Design the shin frame of an above-knee prosthesis with a hydraulic knee. It joins knee axle, damper and shin tube, and houses the electronics.

Datum: knee axis; X forward, Z up, mm.
- Axle: 22 diameter, fixed. The head and washers between the cheeks take 49 in width.
- Damper: lower pivot at Z = -175.5, in two pressed inserts of 14; its eye is 24 wide. It rocks from -8.5° to +4° and its top swings out behind.
- Tube: 34 diameter, axis at X = 4, inserted 45 from Z = -244; it must release for turning.
- Flexion stops: seats at X = 24.8, Y = ±14, Z = -31.
- Electronics: 102 x 28.4 housing on the front wall.
- Charging socket: 8 diameter, low at the rear, under a rubber flap of 24 x 28 that hangs on a 3 mm stud.
- Extension bumper: 10 x 40, centred on X = 29.5, its foot at Z = -10, under the head's nose.
- Battery: a cell in the hollow axle; its plug passes through the left cheek.
- Knee angle encoder: 16 x 12 board inside the right cheek, at X = 6.5, Z = -26.5.
- Damper's plug pair: 19 x 4.4 in its sleeve, held on the rear wall at Z = -125.
- Axis caps: one on each cheek, located by a 2 mm peg at X = 21.7.

Loads: 7.9 kN from the damper; 8.4 kN on the stops together; 160 N m at the tube.

Envelope 85 wide, 110 deep. Outdoors, wet. 5,000 a year, at low cost.

Seats for axle, pivot, tube and stops have to stay in line under load, so they belong in one piece. An A356 investment casting gives a thin shell with bosses inside, for far less metal than milling and less hand work than a laminate. The seats are machined afterwards and the outside is painted.

The wall is 2.2 mm, thickened to 4 along the rim of the rear opening, where the shell is cut away for the damper and the head. The stops' 8.4 kN would bend the front wall, so two ribs behind them are tied to the cheeks by a 5.5 mm ledge, of which the extension bumper's recess leaves 4, and a 4 mm web.

Each pivot boss runs down into the tube clamp by a 12 mm rib, which feeds it as the casting freezes. The tube seat is bored 34.05 and slit 3 mm wide. Two M5 screws, 17 apart, close it, and the slit drains the rear of the frame. Its outer edges are broken 0.4 mm for the hand.

The slit can't drain the front of the frame: the pivots' ribs and the tube seat dam it, and 10.5 mm of water, about 3 mL, would stand on the floor there. A 5 mm hole through the front wall at Y = 0, Z = -205 lets it out. The hole's lower edge lies 0.5 mm under the floor, so that it leaves no sill.

The model, in CadQuery:

```python
"""Frame."""

import math
import cadquery as cq


def sin(degrees):
    return math.sin(math.radians(degrees))


def cos(degrees):
    return math.cos(math.radians(degrees))


def tan(degrees):
    return math.tan(math.radians(degrees))


SIDES = (1, -1)
UP = (0, 0, 1)
FORE = (1, 0, 0)
LEFT = (0, 1, 0)
RIGHT = (0, -1, 0)
LEAD_IN = 0.4
BOND = 0.1  # glue line
KNEE_RANGE = 130
CRANK, CRANK_RISE = 26, 8
PIVOT_DROP = 175.5
TUBE_X = 4


def crank_pin(flexion):
    """The upper damper pin, from the knee axis."""
    return -CRANK * cos(flexion - CRANK_RISE), -CRANK * sin(flexion - CRANK_RISE)


FRAME = [(-244, -23, 25, 21.2, 2.5), (-236, -23.7, 26, 22.3, 2.5), (-210, -26.7, 29, 25, 2.5), (-185, -33.7, 32, 28, 2.6), (-158, -43.8, 34.4, 30, 2.8),
         (-131, -50.5, 35.7, 31.3, 3), (-105, -53, 36.2, 31.8, 3.2), (-70, -54, 36.5, 32, 3.7), (-36, -54, 37, 32, 4.2), (-10, -54, 39, 32, 4.3),
         (6, -54, 40.3, 32, 4.3), (24, -54, 38, 32, 4.3)]
FRAME_WALL, RIM_T, RIM_W, RIB_T, FLOOR_Z = 2.2, 4, 6, 4, -207
FRAME_BOTTOM, FRAME_TOP, CHEEK_R, RIM_R = FRAME[0][0], 18.5, 18, 2
BEVEL_X, BEVEL_H = -17.5, 8
OPENING = [(-CHEEK_R, 0.5), (-14.5, -14), (-8.5, -34), (-19.5, -55), (-35.5, -79), (-45, -99), (-52, -108), (-66, -110)]
CHEEK, CHEEK_OUT = [(-30, 14), (-30, -82), (-6, -68), (14, -46), (24, -20), (24, 14)], 32.3
SEAT_L, SEAT_BORE, SEAT_LUG_W, SLIT_W, SLIT_TOP, SLIT_BREAK = 45, 34.05, 20, 3, -187, 0.4
SEAT_D, SEAT_LIP, SEAT_LIP_D, SLIT_SAW_D, SLIT_SAW_X = 39, 2.5, 30, 80, -35
CLAMP_X, CLAMP_Z, CLAMP_SEAT_D, CLAMP_TIP_D = -20.8, (11, 28), 9, 5.5  # from the tube's axis and the frame's lower end
PORT_AT, PORT_LEAN, PORT_WALL = (-36.3, 0, -174), 20, 3.5
JACK_Y = -6
JACK_D = 8
FLAP_STUD_Y = 10
FLAP_STUD_D = 3
LUG_R = 11
NOSE_UNDER = -5.2
AXLE_D = 22
BOSS_R = 16.5
BOSS_IN = 24.6
BOSS_OUT = 30.4
BOSS_SEAT_D = 25
GUSSET_X, GUSSET_Z = -3.5, (-28, -85)
CAP_R = 14.8
CAP_TIP_R = 5.5
CAP_TIP_X = 19.5
PEG_X, PEG_D, LEAD_HOLE_X, LEAD_HOLE_W, LEAD_HOLE_H = 21.7, 2, 17.2, 4, 9.2
LEDGE_REAR, LEDGE_TOP, LEDGE_T = 22.5, -8.5, 5.5
BUMPER_X, BUMPER_L, BUMPER_W, BUMPER_H, BUMPER_CORNER, BUMPER_GAP = 29.5, 40, 10, 4, 3.5, 0.8
STOP_FACE = round(crank_pin(KNEE_RANGE)[0] + LUG_R, 1)
STOP_Y = 14
STOP_Z = -31
STOP_L = 22
STOP_PEG = 7
STOP_RIB_W = 6.5
PIVOT_INSERT_D = 14
PIVOT_SEAT = 27.8
PIVOT_HEAD_D = 15.5
PIVOT_BOSS_R = 12
PIVOT_BOSS_IN = 14.5
PIVOT_RIB_W = 12
BOX_AT, BOX_LEAN = (30.4, 0, -125), 3.2
BOX_L = 102
RAIL_Y, RAIL_W = 7, 3
MOUNT_X = -20
MOUNT_L = 48
MOUNT_T = 2.5
ANGLE_BOARD_L, ANGLE_BOARD_W, ANGLE_BOARD_AT, ANGLE_PEGS, ANGLE_PEG_L = 16, 12, (6.5, -27.5, -26.5), [(0, side * 3.8) for side in SIDES], 2.5
PLUG_PAIRS = {"Cell": (5, 1.9, (2, 25.6, -60), FORE, UP), "Damper": (13, 2.9, (-43, -3, -125), LEFT, UP), "Jack": (2, 1.2, (-10, 26.9, -108), FORE, UP)}
PAIR_T = 3.4
PAIR_PITCH = 1.25
SHRINK_T = 0.5
PAIR_W = {name: (pins + 1.4) * PAIR_PITCH for name, (pins, *_) in PLUG_PAIRS.items()}
CRADLE_W, CRADLE_JAW, CRADLE_PINCH = 5, 2.5, 0.3


def loft_section(z, rear, front, half, power):
    """A superelliptic outline across Z."""
    x, reach, edges = (rear + front) / 2, (front - rear) / 2, []
    for high in (half, -half):
        fine = []
        for k in range(401):
            t = k * math.pi / 400
            rise = abs(math.sin(t)) ** (2 / power) if 0 < k < 400 else 0
            fine.append(cq.Vector(x + reach * math.copysign(abs(math.cos(t)) ** (2 / power), math.cos(t)), high * rise, z))
        run = [0]
        for a, b in zip(fine, fine[1:]):
            run.append(run[-1] + (b - a).Length)
        points = [fine[0]]
        for k in range(1, 12):
            s = run[-1] * k / 12
            i = max(j for j, length in enumerate(run) if length <= s)
            points.append(fine[i] + (fine[i + 1] - fine[i]) * ((s - run[i]) / (run[i + 1] - run[i])))
        points.append(fine[-1])
        ways = [cq.Vector(0, math.copysign(run[-1] / 12, way * high), 0) for way in SIDES]
        edges.append(cq.Edge.makeSpline(points, tangents=ways, parameters=list(range(13)), scale=False))
    return cq.Wire.assembleEdges(edges)


def even(rows, count):
    """Rows at even steps, on curves that pass through the given ones and never overshoot them."""
    steps = [math.hypot(b[0] - a[0], max(abs(v - u) for u, v in zip(a[1:4], b[1:4]))) for a, b in zip(rows, rows[1:])]
    rates = [[(v - u) / h for u, v in zip(a, b)] for a, b, h in zip(rows, rows[1:], steps)]
    slopes = [rates[0], *([2 * p * q / (p + q) if p * q > 0 else 0 for p, q in zip(a, b)] for a, b in zip(rates, rates[1:])), rates[-1]]
    out = []
    for i in range(count):
        s, k = i * sum(steps) / (count - 1), 0
        while k < len(steps) - 1 and s > steps[k]:
            s, k = s - steps[k], k + 1
        t, h = s / steps[k], steps[k]
        out.append([(1 + 2 * t) * (1 - t) ** 2 * a + t * (1 - t) ** 2 * h * p + t * t * (3 - 2 * t) * b + t * t * (t - 1) * h * q
                    for a, b, p, q in zip(rows[k], rows[k + 1], slopes[k], slopes[k + 1])])
    return out


def upright_body(rows, inset=0):
    """A smooth solid along Z through rows of height, rear, front, half width and fullness."""
    rows = [(z, rear + inset, front - inset, half - inset, n) for z, rear, front, half, n in rows]
    return cq.Workplane(obj=cq.Solid.makeLoft([loft_section(*row) for row in even(rows, 24)]))


def rounded_hull(circles, work):
    """The taut outline round circles (x, y, radius) that are listed anticlockwise."""
    pairs = list(zip(circles, circles[1:] + circles[:1]))
    normals = [math.degrees(math.atan2(b[1] - a[1], b[0] - a[0]) - math.acos((a[2] - b[2]) / math.dist(a[:2], b[:2]))) for a, b in pairs]

    def on(circle, angle):
        return circle[0] + circle[2] * cos(angle), circle[1] + circle[2] * sin(angle)

    work = work.moveTo(*on(circles[0], normals[-1]))
    for k, (a, b) in enumerate(pairs):
        middle = normals[k - 1] + (normals[k] - normals[k - 1]) % 360 / 2
        work = work.threePointArc(on(a, middle), on(a, normals[k])).lineTo(*on(b, normals[k]))
    return work.close()


def bore(at, along, d, depth, point=False, lead_in=0):
    """The cutter for a hole from at; point: it ends in a 140 degree drill's cone."""
    mouth = [(d / 2 + lead_in, 0), (d / 2, lead_in)] if lead_in else [(d / 2, 0)]
    profile = [(0, 0), *mouth, (d / 2, depth), (0, depth + point * d / 2 * tan(20))]
    cutter = cq.Workplane("XZ").polyline(profile).close().revolve(360, (0, 0, 0), (0, 1, 0))
    return cutter.val().moved(cq.Plane(at, normal=along).location)


def side_plane(y):
    """The side view's plane at y."""
    return cq.Workplane("XZ", origin=(0, y, 0))


PORT = cq.Plane(PORT_AT, RIGHT, (-cos(PORT_LEAN), 0, -sin(PORT_LEAN)))
ANGLE_PAD = cq.Plane(ANGLE_BOARD_AT, UP, LEFT)
BOX = cq.Plane(BOX_AT, (sin(BOX_LEAN), 0, cos(BOX_LEAN)), (-cos(BOX_LEAN), 0, sin(BOX_LEAN)))


def cap_outline(work, inset=0):
    return rounded_hull([(0, 0, CAP_R - inset), (CAP_TIP_X, 0, CAP_TIP_R - inset)], work)


def shield_outline(work, grow=0):
    return rounded_hull([(6, 7.5, 6 + grow), (0, 4.5, 9.6 + grow), (-6, 7.5, 6 + grow), (0, -5.5, 8.5 + grow)], work)


def opening_outline(grow=0):
    """The cheeks' top and the rear opening, from the side."""
    crown, ends, points = (0, FRAME_TOP - grow), [(0, -1), (-1, -0.1)], OPENING
    if grow:
        edge = cq.Edge.makeSpline([cq.Vector(*p) for p in OPENING], tangents=[cq.Vector(*t) for t in ends])
        points = []
        for k in range(17):
            p, t = edge.positionAt(k / 16), edge.tangentAt(k / 16)
            points.append((p.x - t.y * grow, p.y + t.x * grow))
    r = CHEEK_R - grow
    return (
        cq.Workplane("XZ")
        .moveTo(*crown)
        .threePointArc((-r * cos(45), crown[1] - r + r * sin(45)), points[0])
        .spline(points[1:], tangents=ends, includeCurrent=True)
        .lineTo(OPENING[-1][0], 40)
        .lineTo(60, 40)
        .lineTo(60, crown[1])
        .close()
    )


def frame_skin():
    """The frame's outside, with the pads under the axis caps."""
    skin = (
        upright_body(FRAME)
        .cut(opening_outline().extrude(40, both=True))
        .edges()
        .filter(lambda e: abs(e.Center().y) > 1)
        .fillet(RIM_R)
    )
    for side in SIDES:
        outer = cap_outline(side_plane(side * CHEEK_OUT)).val()
        inner = cap_outline(side_plane(side * (CHEEK_OUT - RIM_T)), -0.3).val()
        skin = skin.union(cq.Workplane(obj=cq.Solid.makeLoft([outer, inner])))
    return skin


def frame_room():
    """The hollow, less the bosses, pads and ribs that stand in it."""
    # The casting's fillets at their roots aren't drawn
    room = upright_body(FRAME, FRAME_WALL).cut(cq.Workplane(origin=(0, 0, FLOOR_Z)).rect(200, 200).extrude(-100))
    # bead along the rim, which widens over the cheeks
    bead = (
        opening_outline(RIM_W)
        .extrude(40, both=True)
        .union(cq.Workplane("XZ").polyline(CHEEK).close().extrude(40, both=True))
        .cut(upright_body(FRAME, RIM_T))
    )
    room = room.cut(bead)
    room = room.cut(cq.Workplane(origin=(TUBE_X, 0, FRAME_BOTTOM)).circle(SEAT_D / 2).extrude(SEAT_L + SEAT_LIP))
    for side in SIDES:
        outward = (0, side, 0)
        room = room.cut(bore((0, side * BOSS_IN, 0), outward, 2 * BOSS_R, 10))
        gusset = [(side * (BOSS_IN + 0.5), 2 - BOSS_R), (side * (BOSS_IN + 0.5), GUSSET_Z[0]), (side * CHEEK_OUT, GUSSET_Z[1]), (side * CHEEK_OUT, 2 - BOSS_R)]
        room = room.cut(cq.Workplane("YZ", origin=(GUSSET_X, 0, 0)).polyline(gusset).close().extrude(RIB_T / 2, both=True))
        drop = rounded_hull([(0, -PIVOT_DROP, PIVOT_BOSS_R), (0, -PIVOT_DROP - PIVOT_BOSS_R, PIVOT_RIB_W / 2)], side_plane(side * PIVOT_BOSS_IN))
        room = room.cut(drop.extrude(-side * 15))
        # rib to the tube clamp, through which the boss is fed as it freezes
        feeder = side_plane(side * PIVOT_BOSS_IN).moveTo(0, -PIVOT_DROP - SEAT_L / 2).rect(PIVOT_RIB_W, SEAT_L)
        room = room.cut(feeder.extrude(-side * 15))
        foot = STOP_Z - STOP_L / 2
        rib = [(STOP_FACE, LEDGE_TOP), (STOP_FACE, foot), (STOP_FACE + 15, foot - 10), (STOP_FACE + 15, LEDGE_TOP)]
        room = room.cut(side_plane(side * STOP_Y).polyline(rib).close().extrude(STOP_RIB_W / 2, both=True))
        y, half = side * RAIL_Y, RAIL_W / 2
        rail = [(y - half, 0), (y + half, 0), (y + half + 1, -8), (y - half - 1, -8)]
        room = room.cut(cq.Workplane(cq.Plane(BOX.origin, BOX.yDir, BOX.xDir)).polyline(rail).close().extrude(BOX_L / 2, both=True))
    room = room.cut(cq.Workplane(origin=(LEDGE_REAR, 0, LEDGE_TOP - LEDGE_T)).box(20, 2 * CHEEK_OUT, LEDGE_T, centered=(False, True, False)))
    # web that, with the ledge, ties the flexion stops' ribs to the cheeks
    room = room.cut(cq.Workplane(origin=(STOP_FACE, 0, STOP_Z + STOP_PEG)).box(20, 2 * CHEEK_OUT, RIB_T, centered=(False, True, True)))
    room = room.cut(cq.Workplane(BOX).workplane(offset=-MOUNT_T).moveTo(MOUNT_X, 0).rect(MOUNT_L, 2 * RAIL_Y).extrude(-5))
    room = room.cut(shield_outline(cq.Workplane(PORT).workplane(offset=-PORT_WALL), 1.5).extrude(8))
    # cradle, into which the damper's plug pair is pushed
    damper_at = PLUG_PAIRS["Damper"][2]
    cradle = (
        cq.Workplane(origin=damper_at)
        .box(10, CRADLE_W, PAIR_W["Damper"] + 2 * (SHRINK_T + CRADLE_JAW))
        .translate((1 - 10 / 2, 0, 0))
        .cut(cq.Workplane(origin=damper_at).box(PAIR_T + 2 * SHRINK_T, CRADLE_W, PAIR_W["Damper"] + 2 * SHRINK_T - CRADLE_PINCH))
    )
    room = room.cut(cradle)
    room = room.cut(cq.Workplane(ANGLE_PAD).rect(ANGLE_BOARD_L, ANGLE_BOARD_W).extrude(-4))
    room = room.cut(cq.Workplane(ANGLE_PAD).pushPoints(ANGLE_PEGS).circle(PEG_D / 2).extrude(ANGLE_PEG_L))
    return room.union(cq.Workplane(origin=(TUBE_X, 0, FRAME_BOTTOM - 1)).circle(SEAT_LIP_D / 2).extrude(SEAT_L + SEAT_LIP + 2))


BUMPER_AT = (BUMPER_X, 0, NOSE_UNDER - BUMPER_GAP - BUMPER_H)
CLAMP_SEATS = [(TUBE_X + CLAMP_X, SEAT_LUG_W / 2, FRAME_BOTTOM + z) for z in CLAMP_Z]
STOP_SEATS = [(STOP_FACE, side * STOP_Y, STOP_Z) for side in SIDES]
STOP_TAP_L, STOP_PEG_L = 8, 2
SLIT_SAW_Z = SLIT_TOP - SLIT_SAW_D / 2
BEVEL = [(BEVEL_X, FRAME_BOTTOM), (BEVEL_X - BEVEL_H, FRAME_BOTTOM + BEVEL_H)]  # across the end of the clamp's lugs
DRAIN_D, DRAIN_SINK, DRAIN_X = 5, 0.5, 25  # its lower edge lies under the floor; it ends short of the tube seat


def slit_lip(frame, side):
    """The edges of one wall of the clamp's slit that a hand meets: along the frame's end, its bevel and its back."""
    corner = cq.Vertex.makeVertex(BEVEL_X, side * SLIT_W / 2, FRAME_BOTTOM)
    wall = min(frame.faces("|Y").vals(), key=lambda f: f.distance(corner))
    edges = wall.outerWire().Edges()
    lines = sorted((e for e in edges if e.geomType() == "LINE"), key=lambda e: e.Center().z)
    return [*lines[:2], max(edges, key=lambda e: e.Length())]


frame = frame_skin().cut(frame_room())
frame = frame.cut(cq.Workplane("XZ").polyline([*BEVEL, (BEVEL_X - BEVEL_H, FRAME_BOTTOM)]).close().extrude(CHEEK_OUT, both=True))
frame = frame.cut(bore((TUBE_X, 0, FRAME_BOTTOM), UP, SEAT_BORE, SEAT_L, lead_in=LEAD_IN))  # takes a 34 mm modular tube
for side in SIDES:
    outward, inward = (0, side, 0), (0, -side, 0)
    frame = frame.cut(bore((0, side * BOSS_OUT, 0), outward, BOSS_SEAT_D, 5))
    frame = frame.cut(bore((0, side * BOSS_OUT, 0), inward, AXLE_D, 10))
    frame = frame.cut(bore((PEG_X, side * CHEEK_OUT, 0), inward, PEG_D + 0.2, 6))
    frame = frame.cut(bore((0, side * PIVOT_SEAT, -PIVOT_DROP), outward, PIVOT_HEAD_D + 0.5, 5))
    frame = frame.cut(bore((0, side * PIVOT_SEAT, -PIVOT_DROP), inward, PIVOT_INSERT_D, 15))
# passes the cell's plug through the left cheek
frame = frame.cut(side_plane(CHEEK_OUT).moveTo(LEAD_HOLE_X, 0).slot2D(LEAD_HOLE_H, LEAD_HOLE_W, 90).extrude(10))
for x, y, z in CLAMP_SEATS:
    frame = frame.cut(bore((x, y, z), LEFT, CLAMP_SEAT_D, 15))
    frame = frame.cut(bore((x, y, z), RIGHT, CLAMP_TIP_D, y))
    frame = frame.cut(bore((x, 0, z), RIGHT, 5, 25))
# the clamp's slit, which also drains the rear of the frame
slit = cq.Workplane("XZ").moveTo(SLIT_SAW_X, SLIT_SAW_Z - SEAT_L / 2).slot2D(SEAT_L + SLIT_SAW_D, SLIT_SAW_D, 90)
frame = frame.cut(slit.extrude(SLIT_W / 2, both=True))
frame = frame.cut(bore((DRAIN_X, 0, FLOOR_Z - DRAIN_SINK + DRAIN_D / 2), FORE, DRAIN_D, 10))  # drains the front, which the pivots' ribs and the tube seat dam
frame = frame.cut(cq.Workplane(origin=BUMPER_AT).rect(BUMPER_W, BUMPER_L).extrude(30).edges("|Z").fillet(BUMPER_CORNER))
for x, y, z in STOP_SEATS:
    frame = frame.cut(bore((x, y, z), FORE, 3, STOP_TAP_L))
    frame = frame.cut(bore((x, y, z), FORE, 2.5, STOP_TAP_L + 1, point=True))
    for way in SIDES:
        frame = frame.cut(bore((x, y, z + way * STOP_PEG), FORE, PEG_D + 0.2, STOP_PEG_L + 1, point=True))
frame = frame.cut(shield_outline(cq.Workplane(PORT), 0.3).extrude(6))
frame = frame.cut(cq.Workplane(PORT).moveTo(0, JACK_Y).circle((JACK_D + BOND) / 2).extrude(-8))
frame = frame.cut(cq.Workplane(PORT).moveTo(0, FLAP_STUD_Y).circle(FLAP_STUD_D / 2).extrude(-8))
frame = frame.newObject([edge for side in SIDES for edge in slit_lip(frame, side)]).chamfer(SLIT_BREAK)

result = frame
```
